On a robot's elbow, cables and a suction hose cross from the link arm to the forearm beside it. The link arm's clamps hold the cables far out to the side, and they should stay in that plane, so the forearm needs an outrigger.

Take as datum the midpoint between two M10 threads on top of the forearm. They are 50 mm apart along it, in bosses 32 mm across.
- Cable clamp: conduit centre 458 mm out sideways and 40 mm above the bosses, parallel to the forearm. The clamp has two M6 screws at 60 mm centres across the conduit, and its sole lies 30 mm below the conduit's centre.
- Hose ring: an M10 stud, 200 mm out.
- A thin motor lead is tied down about 40 mm out.
- With the arm's jerks, the hose loads its stud with 60 N and the conduit its clamp with 40 N. The part's own weight counts threefold.
- Yearly number: 800.

Everything sits at one height, 10 mm above the bosses, so a flat plate of that thickness does the job without a bend. It is cut by laser from S355, its edges are broken, and it is painted.

The plate is 520 long. It tapers from 84 mm at the bosses to 48 at the tip, where only the clamp has to fit. The weakest section runs through the slots for a cable tie, 36 mm out: 60 N × 164 mm, 40 N × 422 mm and three times the plate's own weight make about 42 N m. Over the 64 x 10 mm left there that is 39 MPa.

The clamp's screws and the hose's stud go into threads tapped through the plate, so nothing needs a nut underneath. The two slots, 16 by 8 mm, let the tie loop round the motor lead 40 mm out. The two 11 mm holes for the forearm's screws lie 18 mm from the back edge.

The model, in CadQuery:

```python
"""Elbow bridge."""

import cadquery as cq


def pair(pitch):
    return [(-pitch / 2, 0), (pitch / 2, 0)]


CLEAR = {10: 11}
HOSE_STUD = (10, 12)
BRACKET = 10
CLAMP_PITCH = 60
BRACKET_WIDTH = 84
BRIDGE_CLAMP, BRIDGE_HOSE, BRIDGE_TIE = 458, 200, 40

BRACKET_SCREWS = pair(50)

half, end = BRACKET_WIDTH / 2, BRIDGE_CLAMP + CLAMP_PITCH / 2 + 14

# flat outline with round corners
bridge = (
    cq.Workplane("XY")
    .polyline([(half, 18), (-half, 18), (-24, -end), (24, -end)])
    .close()
    .extrude(BRACKET)
    .edges("|Z")
    .fillet(8)
)

bridge = (
    bridge.faces(">Z")
    .workplane(origin=(0, 0, 0))
    .pushPoints(BRACKET_SCREWS)
    .hole(CLEAR[10])
    # cable clamp screws
    .pushPoints([(0, -BRIDGE_CLAMP + y) for y, _ in pair(CLAMP_PITCH)])
    .hole(6)
    # hose clamp
    .pushPoints([(0, -BRIDGE_HOSE)])
    .hole(HOSE_STUD[0])
    # slots for a cable tie
    .pushPoints([(x, -BRIDGE_TIE) for x, _ in pair(18)])
    .slot2D(16, 8, 90)
    .cutThruAll()
)

result = bridge
```
